- Carries the load of an enclosed stage from the sliding block inside to a load face outside. Datum: middle of the base's underside, z up.
- Block: top at z 46, 59 mm wide, 75 mm long, four M6 threads on 46 x 46 mm. A ridge in the middle, 24 mm wide at its foot, rises to z 50. Seals on its sides reach x ±31 up to z 40.5, and x ±34 at z 31.8.
- Base: top at z 31 out to x ±35, then falling at 30 degrees.
- Fixed roof above: underside at z 60, 88 mm wide, skirts 1.7 mm thick down to z 46.5.
- Load face at z 68: four M6 on 100 x 46 mm, two 6 mm dowels 100 mm apart.
- A sensor vane hangs at x -50, z 31, on two M2.5 screws 8 mm apart.
- Load: 40 kg; thrust 694 N, 2.08 kN at peak.
- 500 a year.

The load has to get round a roof that never moves, so the section is a flat deck with an ear on each side. 6061 keeps the moving mass low, and two milling set-ups reach every face.

- Deck: 79 mm wide, top at z 56, 4 mm under the roof. Its screw heads are sunk 6.5 mm.
- Slots down to z 43 let the skirts pass with 3.5 mm below them. The webs under the slots are 12 mm thick. Half the payload, 196 N at 10.5 mm from the deck, stresses them to about 1 N/mm².
- Ears: 90 mm apart inside, 1 mm from the roof, and 11 mm thick for M6 threads 12 mm deep. The 6 mm dowel holes are 8 mm deep.
- The underside is stepped to clear the ridge, the seals and the base. The closest gap to the base is about 1 mm.
- Vane threads are cut under both ears, so the sensors can go on either side.

CAD program (FreeCAD, mm):

```python
"""Saddle."""

import FreeCAD as App
import Part
from FreeCAD import Vector

LEAD_IN = 0.5
HOLE_EDGE = 0.3
THREAD = {2.5: (0.45, 2.05, 2.9), 3: (0.5, 2.5, 3.4), 4: (0.7, 3.3, 4.5), 5: (0.8, 4.2, 5.5), 6: (1, 5, 6.6)}
DRILL_PAST = 3  # pitches that a blind hole is drilled past its thread
BLOCK_W = 59
BLOCK_Z = (16, 46)
BOSS_H = 4
RIDGE_W = 16
BLOCK_SCREWS = [(i * 23, j * 23) for i in (1, -1) for j in (1, -1)]
SADDLE_W, SADDLE_L = 112, 75
SADDLE_Z = (31, 68)
EAR_GAP = 90
DECK_W, DECK_Z = 79, 56
SKIRT_SLOT_Z = 43
SADDLE_STEPS = [(37, 33), (31.5, 41), (BLOCK_W / 2 + 0.05, BLOCK_Z[1]), (RIDGE_W / 2 + BOSS_H + 1, BLOCK_Z[1] + BOSS_H + 0.5)]  # half width and height of each step underneath
SADDLE_CBORE_D, SADDLE_CBORE_DEPTH = 11, 6.5
EAR_HOLE_X, EAR_HOLE_Y, EAR_THREAD = 50, 23, 12
EAR_DOWEL_D, EAR_DOWEL_DEPTH = 6, 8  # H7, for ISO 8734 dowels of the load
VANE_HOLE_Y, VANE_THREAD = 4, 6
UP, DOWN = Vector(0, 0, 1), Vector(0, 0, -1)


def both_sides(half):
    """A symmetric outline from its right half."""
    return [*half, *((-x, z) for x, z in reversed(half))]


def drilled_depth(size, depth):
    return depth + DRILL_PAST * THREAD[size][0]


def blind_hole(body, d, depth, mouth, direction=DOWN):
    return body.cut(Part.makeCylinder(d / 2, depth, mouth, direction))


def tapped_hole(body, size, depth, mouth, direction=DOWN):
    body = blind_hole(body, size, depth, mouth, direction)
    return blind_hole(body, THREAD[size][1], drilled_depth(size, depth), mouth, direction)


def chamfered_mouth(body, d, mouth, size=LEAD_IN):
    return body.cut(Part.makeCone(d / 2 + size, d / 2, size, mouth, DOWN))


bottom, top = SADDLE_Z
outline = both_sides([(SADDLE_W / 2, bottom), (SADDLE_W / 2, top), (EAR_GAP / 2, top), (EAR_GAP / 2, SKIRT_SLOT_Z), (DECK_W / 2, SKIRT_SLOT_Z), (DECK_W / 2, DECK_Z)])
points = [Vector(x, -SADDLE_L / 2, z) for x, z in outline]
saddle = Part.Face(Part.makePolygon(points + points[:1])).extrude(Vector(0, SADDLE_L, 0))
for x, z in SADDLE_STEPS:
    saddle = saddle.cut(Part.makeBox(2 * x, SADDLE_L, z, Vector(-x, -SADDLE_L / 2, 0)))
saddle = saddle.removeSplitter()

for x, y in BLOCK_SCREWS:
    mouth = Vector(x, y, DECK_Z)
    saddle = blind_hole(saddle, SADDLE_CBORE_D, SADDLE_CBORE_DEPTH, mouth)
    saddle = blind_hole(saddle, THREAD[6][2], DECK_Z, mouth)

for x in (-EAR_HOLE_X, EAR_HOLE_X):
    for y in (-EAR_HOLE_Y, EAR_HOLE_Y):
        mouth = Vector(x, y, top)
        saddle = tapped_hole(saddle, 6, EAR_THREAD, mouth)
        saddle = chamfered_mouth(saddle, 6, mouth, HOLE_EDGE)
    mouth = Vector(x, 0, top)
    saddle = blind_hole(saddle, EAR_DOWEL_D, EAR_DOWEL_DEPTH, mouth)
    saddle = chamfered_mouth(saddle, EAR_DOWEL_D, mouth, HOLE_EDGE)
    for y in (-VANE_HOLE_Y, VANE_HOLE_Y):
        saddle = tapped_hole(saddle, 2.5, VANE_THREAD, Vector(x, y, bottom), UP)

result = saddle
Part.show(result)
```
